- Left half of a split duct that leads a cable from outside into the tail of a pipe crawler; 200 a year.
- Datum: tether axis at the chassis' rear face; x right, y forward, z up.
- The right half meets it on x = 0 and admits a 7 mm cable from the right at y = -77, z = 32. Inside, a 4.5 mm lead goes forward at z = 34. The duct is filled with resin.
- The tail block holds the arm's front end in a slot: sides at x = ±8.55, floor at z = 22.2, front wall at y = -21 with its two upright corners rounded 2.5 mm, open behind y = -31. An M4 bolt crosses at y = -26, z = 27.
- An M3 screw from the right half arrives at y = -62, z = 27.
- Below lie the tail's barrel and the tether plug, up to z = 22. To the left a hexagon reaches x = -11.2.
- Only the cable's light pull, plus knocks; sewage.

Splitting the duct down the middle lets both halves be milled open, and the cable is laid in instead of threaded round a corner. I use 6061, anodised.

The half is 8.5 mm thick, which leaves 0.05 mm to the slot's side and stays 2.7 mm off the hexagon. Its upright front outer edge is chamfered 2.5 mm to clear the slot's 2.5 mm corner radius: a 1.5 mm chamfer would stop it 0.5 mm short of the front wall, while the bolt hole has only 0.25 mm of play. I ask the right half's designer for the same 2.5 mm there. This half runs from y = -21 to -88, past the cable's entry, and from z = 22.2 to 40.

Its channel is 6 mm high and 3 mm deep, so the closed duct takes the 4.5 mm lead with resin round it. It stops at y = -80 with a round end, which leaves 8 mm of solid metal behind the cable's bend.

The bolt hole is 4.5 mm. The rear hole is threaded M3, so the halves close from the right with no nut. The rear top corner is cut back 5 mm and the other outer edges are chamfered 1.5 mm, so rags slide off.

CAD program (build123d, mm):

```python
"""Left cable arm."""

import math
from build123d import *

UP = (0, 0, 1)
AHEAD = (0, 1, 0)
RIGHT = (1, 0, 0)
CLEARANCE = {2: 2.4, 2.5: 2.9, 3: 3.4, 4: 4.5, 5: 5.5}
COUNTERBORE = {2: 4.3, 2.5: 5, 3: 6, 4: 7.5}
POINT = math.tan(math.radians(20)) / 2  # height of a 140 degree drill point over its diameter
LEAD_IN, SEAM = 0.5, 0.4  # SEAM: depth of the fine vee across the arm's top
LEAD_Z = 34
LEAD_D = 6
ARM_X, ARM_Y, ARM_Z, ARM_SCREWS, ARM_ENTRY, ARM_SEAM = 8.5, (-21, -88), (22.2, 40), ((-26, 27), (-62, 27)), (-77, 32), -56
CABLE_BUSH = 9.5
ARM_CORNER = 2.5  # chamfer of the upright front edge, which clears the round corner of the tail block's slot


def place(point, way=UP, across=None):
    """A location at point whose z runs along way, and whose x along across."""
    return Plane(point, across or (AHEAD if abs(way[0]) > 0.5 else RIGHT), way).location


def out(side):
    return (side, 0, 0)


def across_x(x):
    return Plane.YZ.offset(x)


def outline(plane, points):
    """A polygon on plane; a third number rounds that corner."""
    with BuildSketch() as flat:
        Polygon(*[p[:2] for p in points], align=None)
        for x, y, radius in (p for p in points if len(p) > 2):
            fillet(flat.vertices().sort_by_distance((x, y, 0))[0], radius)
    return plane * flat.face()


def belt(circles, grow=0):
    """The closed line round circles (x, y, radius), given counter-clockwise."""
    ring = [(Vector(x, y), r + grow) for x, y, r in circles]
    leave = [math.atan2((b - a).Y, (b - a).X) - math.acos((r - q) / (b - a).length) for (a, r), (b, q) in zip(ring, ring[1:] + ring[:1])]
    rim = lambda k, angle: ring[k][0] + Vector(math.cos(angle), math.sin(angle)) * ring[k][1]
    edges = []
    for k, angle in enumerate(leave):
        turn = (angle - leave[k - 1]) % math.tau
        edges.append(Edge.make_three_point_arc(rim(k, angle - turn), rim(k, angle - turn / 2), rim(k, angle)))
        edges.append(Edge.make_line(rim(k, angle), rim((k + 1) % len(ring), angle)))
    return Wire(edges)


def hull(plane, circles, grow=0):
    return plane * Face(belt(circles, grow))


def section(*points):
    """Half the section of a round piece from (diameter, z) pairs; a third number chamfers that corner."""
    spots, line = [Vector(p[0] / 2, 0, p[1]) for p in points], []
    for k, p in enumerate(points):
        line += [spots[k] + (spots[n % len(spots)] - spots[k]).normalized() * p[2] for n in (k - 1, k + 1)] if len(p) > 2 else [spots[k]]
    return Face(Wire.make_polygon(line))


def bore(*steps, lead=0, tip=False):
    """Cuts a stepped hole, (diameter, depth) for each step, at the present locations."""
    line, top = [(0, 0)], 0
    for d, depth in steps:
        line += [(d + 2 * lead, 0), (d, -lead), (d, -depth)] if lead and not top else [(d, -top), (d, -depth)]
        top = depth
    add(Solid.revolve(section(*line, (0, -top - tip * POINT * steps[-1][0])), 360, Axis.Z), mode=Mode.SUBTRACT)


def counterbored(m, seat, depth):
    bore((COUNTERBORE[m], seat), (CLEARANCE[m], depth))


def seam(start, way, length):
    """Cuts a fine vee into a top face."""
    extrude(outline(Plane(start, Vector(UP).cross(Vector(way)), way), [(-SEAM, 0), (0, -SEAM), (SEAM, 0)]), length, way, mode=Mode.SUBTRACT)


side = -1

(y0, y1), (z0, z1) = ARM_Y, ARM_Z
with BuildPart() as arm:
    extrude(outline(across_x(0), [(y0, z0), (y0, z1), (y1 + 5, z1), (y1, z1 - 5), (y1, z0)]), ARM_X, out(side))
    chamfer(arm.faces().sort_by(Axis.X)[-1 if side > 0 else 0].edges(), 1.5)
    extrude(outline(Plane.XY.offset(z0), [(side * ARM_X, y0), (side * ARM_X, y0 - ARM_CORNER), (side * (ARM_X - ARM_CORNER), y0)]), z1 - z0, UP, mode=Mode.SUBTRACT)
    seam((0, ARM_SEAM, z1), out(side), ARM_X)
    extrude(hull(across_x(0), [(ARM_ENTRY[0], LEAD_Z, LEAD_D / 2), (0, LEAD_Z, LEAD_D / 2)]), LEAD_D / 2, out(side), mode=Mode.SUBTRACT)
    with Locations(place((side * ARM_X, *ARM_SCREWS[0]), out(side))):
        bore((CLEARANCE[4], ARM_X))
    with Locations(place((side * ARM_X, *ARM_SCREWS[1]), out(side))):
        counterbored(3, 3, ARM_X) if side > 0 else bore((3, ARM_X))
    if side > 0:
        with Locations(place((ARM_X, *ARM_ENTRY), RIGHT)):
            bore((CABLE_BUSH, ARM_X), lead=LEAD_IN)

result = arm.part
```
